- Two of these hang a 6.4 kg power strip upright in a rack; the strip is lifted and drawn off by hand.
- Rack side: keyholes in 2 mm sheet, with a 20 mm opening and a 10 mm slot running down from it.
- Strip side: a 1.5 mm steel back with an M5 press nut. Measured inward from the back's outer face, the nut's thread runs from 0.6 to 3.5 mm, with 7 mm free beyond it.
- Worst case for one peg: the whole 63 N weight, plus 110 N straight outward when a server cord is tugged.
- Dry indoor air, 5 to 45 °C.
- 20,000 a year.

A headed pin with a collar does the whole job. At 20,000 a year I cold-head it from C10C steel and roll the M5 thread, which wastes far less than turning a 19 mm head from bar. Black zinc protects it.

The 19 mm head passes the 20 mm opening and laps the 10 mm slot by 4.5 mm on each side. The neck is 9 mm in diameter and 3 mm long, which leaves 1 mm of play on the 2 mm sheet. Its shoulder seats on the strip's back, so tightening sets the peg square.

The shank is 5 mm long and reaches through the nut. The thread's core, about 4 mm, is the weakest section. With the weight at the far end of the neck it sees 63 × 3.8 = 239 N·mm, or about 38 MPa; the outward pull adds about 9 MPa.

A 4 mm hexagon socket, 2.5 mm deep, takes the key.

The model, in CadQuery:

```python
"""Mounting peg."""

import math

import cadquery as cq

PEG_HEAD_D, PEG_HEAD_H, PEG_NECK_D, PEG_NECK_H = 19, 3, 9, 3
PEG_THREAD, PEG_PITCH, PEG_BLANK, PEG_SHANK, PEG_KEY, PEG_KEY_DEPTH = 5, 0.8, 4.48, 5, 4, 2.5


def turned(profile):
    """Revolves (r, z) corners about z."""
    return cq.Workplane("XZ").polyline(profile).close().revolve(360, (0, 0, 0), (0, 1, 0))


PEG_TOP = PEG_NECK_H + PEG_HEAD_H


def peg_profile(shank_d):
    head, neck, shank, blank = PEG_HEAD_D / 2, PEG_NECK_D / 2, shank_d / 2, PEG_BLANK / 2
    return [(0, -PEG_SHANK), (blank - 0.3, -PEG_SHANK), (shank, 0.3 + shank - blank - PEG_SHANK), (shank, -PEG_PITCH - 0.2), (blank, -PEG_PITCH), (blank, -0.2), (blank + 0.2, 0),
            (neck, 0), (neck, PEG_NECK_H - 0.3), (neck + 0.3, PEG_NECK_H), (head - 0.4, PEG_NECK_H), (head, PEG_NECK_H + 0.4),
            (head, PEG_TOP - 0.8), (head - 0.8, PEG_TOP), (0, PEG_TOP)]


key = (
    cq.Workplane("XY", origin=(0, 0, PEG_TOP))
    .polygon(6, PEG_KEY / math.cos(math.pi / 6))
    .extrude(-PEG_KEY_DEPTH)
)
peg = turned(peg_profile(PEG_THREAD)).cut(key)

result = peg
```
